Needed: 200,000 axles a year for the driven wheels of a 4 kg household robot. Each joins a plastic wheel hub to its last gear and turns in two oil-filled bushes. Positions run along the axle from the middle of the large bush, negative toward the wheel.
- Hub, moulded onto the axle: −17.5 to −3.2. It must neither turn nor pull off.
- Large bush: 6 mm bore, −3 to 3.
- Gear, pressed on from the far end: 4.94 mm bore, 9.4 to 13.4.
- Small bush: 4 mm bore, 13.6 to 16.6, closed behind.
- Wheel load up to 41 N at −10.5; torque up to 0.6 N m.
- 80 rpm, indoors, with damp floors.

The gear and small bush go on from one end, so the diameters step down from the wheel: 9, 5.97, 5 and 3.97 mm. That is also the shape cold heading makes from wire without cutting, which suits 200,000 a year. C10C forms readily, and zinc plating guards it against damp.

The 9 mm head, 1.5 mm thick, sits against the hub's end and keeps the wheel from pulling off. Knurls under hub and gear carry the torque. The journals are 0.03 mm under their bushes' bores.

Strength isn't critical. The wheel load bends the 5.97 mm section with 41 × 10.5 = 430 N mm, or 21 MPa. At the step to 5 mm, 4.5 mm beyond the large bush's middle, about 300 N mm remain, which makes 25 MPa in the thinner section. The torque puts 24 MPa of shear into the 5 mm section.

The axle ends at 16.3, short of the small bush's closed end. Chamfers of 0.3 mm lead it into gear and bushes.

CAD program (FreeCAD, mm):

```python
"""Axle. Its knurls under hub and gear are not drawn; they are to be added there only, clear of the journals."""

import FreeCAD as App
import Part
from FreeCAD import Vector

AXLE = [(9, -19, -17.5), (5.97, -17.5, 4.5), (5, 4.5, 13.4), (3.97, 13.4, 16.3)]  # diameter, from, to


def stepped(steps):
    cylinders = [Part.makeCylinder(d / 2, z1 - z0, Vector(0, 0, z0)) for d, z0, z1 in steps]
    return cylinders[0].multiFuse(cylinders[1:]).removeSplitter()


axle = stepped(AXLE)
circles = [edge for edge in axle.Edges if isinstance(edge.Curve, Part.Circle)]
axle = axle.makeChamfer(0.3, [edge for d, _, z in AXLE[1:] for edge in circles if abs(edge.Curve.Radius - d / 2) + abs(edge.Curve.Center.z - z) < 0.01])

result = axle
Part.show(result)
```
